In the lift of a mower's cutting deck, each rear crank is bolted to the end of a journal that turns in the frame, and must stand 14.3 mm away from that end. The journal is 15.96 mm in diameter there, with an M10 thread; the bolt passes through the crank and clamps the joint with 15 kN. Next to the journal's end lies the flange of a plain bush, 24 mm in diameter, and the part has to keep the journal from sliding out through it. Expect dust and wet grass, and plan for 1,200 pieces a year.

Holding a distance under a bolt and stopping a journal endways are both jobs for a plain collar. It is turned from S235 bar, drilled, faced to 14.3 mm and zinc plated.

The outside diameter is 24 mm, the same as the bush's flange, so the whole flange serves as the thrust face. A collar no wider than the journal would slip through the bush. The bore is 10.5 mm, which centres the collar on the M10 bolt to within 0.25 mm.

The clamping force passes through the ring where collar and journal touch, between diameters of 11.1 and 15.4 mm. That is 88 mm², so 15 kN gives about 170 MPa, below the yield of 235. The 0.3 mm chamfers remove burrs that would upset the length.

The part in CadQuery (millimetres):

```python
"""Crank spacer."""

import cadquery as cq

RAIL_X = 289
SLEEVE_L = 42
REAR_JOURNAL_L = SLEEVE_L + 2.4
CRANK_T = 6
TIE_X = 249.5
COLLAR_D = 24
COLLAR_BORE = 10.5
COLLAR_L = RAIL_X - REAR_JOURNAL_L / 2 - TIE_X - CRANK_T / 2
EDGE = 0.3

result = (
    cq.Workplane("XY")
    .circle(COLLAR_D / 2)
    .circle(COLLAR_BORE / 2)
    .extrude(COLLAR_L)
    .edges("%CIRCLE")
    .chamfer(EDGE)
)
```
